- Guides two delivery hoses up the back of a spray drone's tank, so that they stand under their couplings when the aircraft is put together.
- Datum: tank's rear wall y = 0, middle x = 0; guiding height z = 0.
- Hoses: 10 mm outside. They start 100 mm lower, at x = ±81 and 167 mm behind the wall, and must pass z = 0 upright at x = ±88, 13 mm behind the wall. They are pulled out and pushed in by hand.
- Wall: M5 threaded inserts at x = ±62, z = -14, each up to 1 mm out of place.
- Load: the hoses' spring, about 20 N each.
- Vibration, spray chemicals, hosing.
- 5,000 a year.

Both hoses have to line up with couplings 176 mm apart, so one bracket holds both and the spacing comes from the mould.

It is an angle in PA6-GF30. A shelf, 3 mm thick, ends in two ears. Each carries a sleeve with an 11 mm bore and rounded mouths, 20 mm long from the shelf's underside upward. The 0.5 mm of play round each hose lets it slide through by hand. A plain 14 mm eye, only 3 mm deep, would let the hose lean by about 33°. The sleeve keeps it within 4° of upright: its roundings begin 17 mm apart, where the bore is 11.2 mm wide, and 10/cos 3.9° + 17 tan 3.9° = 11.2 mm. The bore is narrowest in the middle, so that the mould's two pins draw out of it. The sleeve's wall is about 3 mm, like the shelf.

The back plate is 198 mm wide and 3.2 mm thick at the top, and tapers downward, so that it leaves the mould. It spreads the hoses' pull over the tank's soft wall. Below 20 mm it narrows to 60 mm.

The screw holes are 7 mm wide for M5. That takes up the inserts' 1 mm of error, and a button head still covers the hole.

CAD program (CadQuery, mm):

```python
"""Hose bracket. Its back is y = 0 and its shelf's top z = 0."""

import cadquery as cq

SIDES = (1, -1)
RISER_Y = -98
HOSE_X = 88
TANK_BACK = -85
TANK_SCREW_HOLE = 7  # wide for M5, since the inserts move with the tank's shrinkage
BRACKET_SCREW = (62, -14)

eyes = [(s * HOSE_X, RISER_Y - TANK_BACK) for s in SIDES]

back = (
    cq.Workplane("XY")
    .moveTo(0, -3.2 / 2).rect(2 * 99, 3.2)
    .workplane(offset=-20)
    .moveTo(0, -2.9 / 2).rect(2 * 98, 2.9)
    .workplane(offset=-10)
    .moveTo(0, -2.7 / 2).rect(2 * 30, 2.7)
    .loft(ruled=True)
)

shelf = (
    cq.Workplane("XY")
    .polyline([(99, -1), (99, -24), (76, -24), (72, -7), (-72, -7), (-76, -24), (-99, -24), (-99, -1)])
    .close()
    .extrude(-3)
)
for x, y, r in [(99, -24, 9), (76, -24, 8), (72, -7, 4)]:
    for s in SIDES:
        shelf = shelf.edges(cq.selectors.NearestToPointSelector((s * x, y, -1.5))).fillet(r)

# sleeves that hold the hoses upright
sleeve = (
    cq.Workplane("XZ")
    .polyline([(5.5, 7), (5.6, 17), (8.4, 17), (8.6, -3), (5.6, -3)])
    .close()
    .revolve(360, (0, 0), (0, 1))
    .edges("%CIRCLE")
    .edges(cq.selectors.RadiusNthSelector(1))
    .fillet(1.5)
)

result = back.union(shelf).cut(cq.Workplane("XY").pushPoints(eyes).circle(15 / 2).extrude(-3))
for x, y in eyes:
    result = result.union(sleeve.translate((x, y, 0)))

screws = [(s * BRACKET_SCREW[0], BRACKET_SCREW[1]) for s in SIDES]
result = result.cut(cq.Workplane("XZ").pushPoints(screws).circle(TANK_SCREW_HOLE / 2).extrude(4))
```
